Please design the lowest plate of a 65 kg three-wheeled robot. It joins the wheels to the frame, and its weight should help against tipping. We need 200 a year; floors are mopped.

Datum: plate centre, azimuth from the front, anticlockwise seen from above.
- Wheel mounts at 60, 180, 300°: M8 screws from below at radius 131, ±26 across; 6 mm dowels at radius 122, ±10. The wheels, 127 in diameter, fill radius 148 to 186; their axles are 30.5 above the plate's top.
- Pillars, M6 from below: radius 175 at 30, 90, 270, 330°; radius 172.8 at 138, 222°.
- Ball castors, 36 in diameter, at radius 182, 0, 120, 240°: flanges 64 x 16 beneath, M5 at ±25. Each may push up with 640 N.
- Motor drivers above, radius 128, same azimuths: M4 at ±51.
- Cover lugs beneath: M4 at radius 176, 36° either side of each castor.
- Loudspeaker at radius 72, 240°: M4 at ±28, 34 opening.
- Drain grommet, 12 hole: radius 153.3, 266.3°.

The surrounding cover leaves radius 186.5, but only 185.5 at its lugs, which rise beside the rim, and 191.5 over 67 width at the castors.

Weight is welcome this low, so I use steel, 6 mm thick. It also takes M4 and M5 threads directly, so these screws need no nuts. The outline and holes are laser-cut, then the threads are tapped and the dowel holes reamed in a jig. Zinc plating guards it against mop water.

The disc has a radius of 185 mm. Three wells, 124 mm wide, start at radius 145, which leaves 3 mm to the wheel's inner face. At the height of the plate's top the wheel is 111 mm long, so it has 6 mm at each end.

A castor's hole would break through the rim, so I make it an open slot 36.6 mm wide between two prongs that reach to radius 190. The castor's flange lies under the prongs, and its upward push goes into the plate by contact and not through the screws. The M8 holes are 9 mm, because the dowels place the wheel mounts.

The model, in CadQuery:

```python
"""Bottom plate."""

import math
import cadquery as cq

WHEELS = (60, 180, 300)
BAYS = (0, 120, 240)
SEAM = 0.15  # left free on the rims and the free faces of formed shells
BASE_R = 225
BASE_WALL = 3
PLATE_T, PLATE_R = 6, 185
LUG_AT = 36
LUG_SCREW_R = 176
BAND_TOP = 122
LOWER_DECK_Z = 322
COWL = [(BASE_R, BAND_TOP), (223.4, 203, 60), (183, 268, 90), (178.6, LOWER_DECK_Z, 5.5), (0, LOWER_DECK_Z)]  # draft of a degree
SERVICE_SCREW_Z = 176
SERVICE_POST_L = 40
COWL_DRAFT = math.atan2(BASE_R - COWL[1][0], COWL[1][1] - BAND_TOP)
SERVICE_R = BASE_R - (SERVICE_SCREW_Z - BAND_TOP) * math.tan(COWL_DRAFT)
MOUNT_R = 110
HUB_FROM = 38
MOUNT_FEET = [(-26, 21), (26, 21)]
MOUNT_DOWELS = [(-10, 12), (10, 12)]
CASTOR_R = 182
CASTOR_D = 36
CASTOR_FLANGE = (64, 16, 4)
CASTOR_SCREW_X = 25
PILLARS = (30, 90, 270, 330)
PILLAR_R = 175
REAR_PILLARS, REAR_PILLAR_W = (138, 222), 16  # the battery slides out between them
REAR_PILLAR_FACE = SERVICE_R - BASE_WALL - SEAM - SERVICE_POST_L
EAR_REACH = 6
DRIVER = (90, 52, 28)
SMALL_WAY = 12
SPEAKER = (44, 44, 22)
CLEARANCE = {3: 3.4, 4: 4.5, 5: 5.5, 6: 6.6, 8: 9}


def sin(degrees):
    return math.sin(math.radians(degrees))


def cos(degrees):
    return math.cos(math.radians(degrees))


def polar(r, azimuth):
    return (r * sin(azimuth), -r * cos(azimuth))


def spread(points, azimuths):
    """Points of a sector's frame, repeated at each azimuth."""
    return [(x * cos(a) - y * sin(a), x * sin(a) + y * cos(a)) for a in azimuths for x, y in points]


def ears(size, r):
    """The two screws of a boxed unit."""
    return [(side * (size[0] / 2 + EAR_REACH), -r) for side in (-1, 1)]


MOUNT_SCREWS = spread([(x, -MOUNT_R - r) for x, r in MOUNT_FEET], WHEELS)
DOWELS = spread([(x, -MOUNT_R - r) for x, r in MOUNT_DOWELS], WHEELS)
PILLAR_SPOTS = [polar(PILLAR_R, a) for a in PILLARS] + [polar(REAR_PILLAR_FACE - REAR_PILLAR_W / 2, a) for a in REAR_PILLARS]
LUGS = [a + side * LUG_AT for a in BAYS for side in (-1, 1)]
LUG_SCREWS = [polar(LUG_SCREW_R, a) for a in LUGS]
CASTOR_SCREWS = spread([(side * CASTOR_SCREW_X, -CASTOR_R) for side in (-1, 1)], BAYS)
DRIVER_SCREWS = spread(ears(DRIVER, 128), BAYS)
SPEAKER_AT = polar(72, 240)
SPEAKER_SCREWS = spread(ears(SPEAKER, 72), [240])
DRAIN_WAY = (-153, 10)


def sector(body, azimuth):
    return body.rotate((0, 0, 0), (0, 0, 1), azimuth)


def wheel_well():
    well = -MOUNT_R - HUB_FROM + 3
    return (
        cq.Workplane("XY")
        .box(2 * 62, well + PLATE_R + 5, PLATE_T, centered=(True, False, False))
        .edges("|Z and >Y")
        .fillet(4)
        .translate((0, -PLATE_R - 5, 0))
    )


def castor_fork():
    """The tongue of the bottom plate that a castor's flange lies under."""
    return (
        cq.Workplane("XY")
        .box(CASTOR_FLANGE[0], CASTOR_D + CASTOR_FLANGE[1] / 2, PLATE_T, centered=(True, False, False))
        .edges("|Z and <Y")
        .fillet(4)
        .translate((0, -CASTOR_R - CASTOR_FLANGE[1] / 2, 0))
    )


def castor_slot():
    width = CASTOR_D + 0.6
    return cq.Workplane("XY").center(0, -CASTOR_R - 5).slot2D(10 + width, width, 90).extrude(PLATE_T)


def make_bottom_plate():
    plate = cq.Workplane("XY").circle(PLATE_R).extrude(PLATE_T)
    for a in WHEELS:
        plate = plate.cut(sector(wheel_well(), a))
    for a in BAYS:
        plate = plate.union(sector(castor_fork(), a)).cut(sector(castor_slot(), a))
    for spots, d in ((MOUNT_SCREWS, CLEARANCE[8]), (DOWELS, 6), (PILLAR_SPOTS, CLEARANCE[6]), ([DRAIN_WAY], SMALL_WAY), ([SPEAKER_AT], 34),
                     (CASTOR_SCREWS, 5), (LUG_SCREWS + DRIVER_SCREWS + SPEAKER_SCREWS, 4)):
        plate = plate.cut(cq.Workplane("XY").pushPoints(spots).circle(d / 2).extrude(PLATE_T))
    return plate


result = make_bottom_plate()
```
